- Closes the back of a light panel's steel case, 300 x 918 mm with 25 mm corners, and carries its fans and electrics. Datum: the centre.
- Case threads, M3: (±143, ±130), (±143, ±390), (±45, ±452).
- Four 120 mm fans at y = ±205 and ±335, blowing inward; 5.5 mm screws on a 105 mm square.
- Six drivers across, 30 mm wide, at y = ±20, ±60, ±100; M4 screws at x = ±100. A supply: M4 at (112, -210) and (112, -330).
- Mains inlet, cut-out 27.5 x 47.5, at (-112, 190); outlet, 32.5 x 24.8, at (-112, 265). Both snap into a 1.2 mm wall.
- Two 6 mm jacks at (-112, -190) and (-112, -220).
- M6 mounting bolts at (±75, ±130).
- Fingers must not reach the fans; the drivers need air.
- 4,000 a year.

The sockets fix the thickness: 1 mm DC01 sheet with powder on both faces comes to about 1.2 mm. The cover is flat, 298 x 916 mm with 24 mm corners, so it sits 1 mm inside the case's outline.

With this many openings it is turret punched, and the hole sizes are kept few. One 6.2 mm punch serves the fan screws and the jacks; 4.5 serves all the drivers and the supply, 4 the case screws and 7 the mounting bolts.

In front of each fan is a field of hexagons, 9 mm across flats at 10.5 pitch. They leave 73 % of the area open and stop a 12 mm test finger. The 1.5 mm webs are wider than the sheet is thick, as punching needs.

Between the drivers lie 25 slots of 36 x 3.5 mm, five in each gap, so that air passes along the drivers' sides.

The part in CadQuery (millimetres):

```python
"""Rear cover."""

from math import cos, radians, sqrt
import cadquery as cq

PANEL_W, PANEL_H, PANEL_R = 300, 918, 25
SHEET = 1
MOUNT_X = 75
MOUNT_Y = 130
MOUNT_HOLE = 7
COVER_SCREW_IN, COVER_SCREW_X, COVER_SCREW_Y, COVER_HOLE = 7, 45, (-390, -MOUNT_Y, MOUNT_Y, 390), 4
VENT_L = 36
VENT_W = 3.5
COVER_VENT_X = (-110, -40, 0, 40, 110)
FAN_HOLES = 105
FAN_Y = (-335, -205, 205, 335)
GRILLE_AF, GRILLE_PITCH, GRILLE_R = 9, 10.5, 53
DRIVER_L = 212
DRIVER_PITCH = 40
DRIVERS = 6
SUPPLY_L = 132
SUPPLY_AT = (112, -270)
LUG_HOLE = 4.5
LUG_HOLE_IN = 6
INLET_AT, INLET_CUT = (-112, 190), (27.5, 47.5)  # IEC 60320 C14
OUTLET_AT, OUTLET_CUT = (-112, 265), (32.5, 24.8)  # IEC 60320 C13
JACKS_AT, JACK_HOLE = ((-112, -190), (-112, -220)), 6.2  # 3.5 mm jacks
COVER_SCREWS = [(s * (PANEL_W / 2 - COVER_SCREW_IN), y) for s in (-1, 1) for y in COVER_SCREW_Y]
COVER_SCREWS += [(x, s * (PANEL_H / 2 - COVER_SCREW_IN)) for s in (-1, 1) for x in (-COVER_SCREW_X, COVER_SCREW_X)]
DRIVER_Y = [DRIVER_PITCH * (k - (DRIVERS - 1) / 2) for k in range(DRIVERS)]
DRIVER_SCREWS = [(s * (DRIVER_L / 2 - LUG_HOLE_IN), y) for y in DRIVER_Y for s in (-1, 1)]
DRIVER_SCREWS += [(SUPPLY_AT[0], SUPPLY_AT[1] + s * (SUPPLY_L / 2 - LUG_HOLE_IN)) for s in (-1, 1)]
COVER_VENTS = [(x, y + DRIVER_PITCH / 2) for y in DRIVER_Y[:-1] for x in COVER_VENT_X]
MOUNTS = [(x, y) for y in (-MOUNT_Y, MOUNT_Y) for x in (-MOUNT_X, MOUNT_X)]
GRILLE = [(x, y) for j in range(-6, 7) for i in range(-6, 7)
          for x, y in [(GRILLE_PITCH * j * cos(radians(30)), GRILLE_PITCH * (i + j % 2 / 2))] if sqrt(x * x + y * y) < GRILLE_R]


def corners(dx, dy):
    return [(i * dx / 2, j * dy / 2) for i in (-1, 1) for j in (-1, 1)]


FAN_SCREWS = [(x, fan + y) for fan in FAN_Y for x, y in corners(FAN_HOLES, FAN_HOLES)]

cover = (
    cq.Workplane("XY")
    .rect(PANEL_W - 2 * SHEET, PANEL_H - 2 * SHEET)
    .extrude(-SHEET)
    .edges("|Z")
    .fillet(PANEL_R - SHEET)
)
cover = (
    cover.pushPoints([(x, fan + y) for fan in FAN_Y for x, y in GRILLE])
    .polygon(6, GRILLE_AF / cos(radians(30)))
    .cutBlind(-SHEET)
)
for at, cut in ((INLET_AT, INLET_CUT), (OUTLET_AT, OUTLET_CUT)):
    cover = cover.pushPoints([at]).rect(*cut).cutBlind(-SHEET)
cover = cover.pushPoints(COVER_SCREWS).hole(COVER_HOLE)
# let the fans' air out between the drivers
cover = cover.pushPoints(COVER_VENTS).slot2D(VENT_L, VENT_W).cutBlind(-SHEET)
cover = cover.pushPoints(DRIVER_SCREWS).hole(LUG_HOLE)
cover = cover.pushPoints([*FAN_SCREWS, *JACKS_AT]).hole(JACK_HOLE)
cover = cover.pushPoints(MOUNTS).hole(MOUNT_HOLE)

result = cover
```
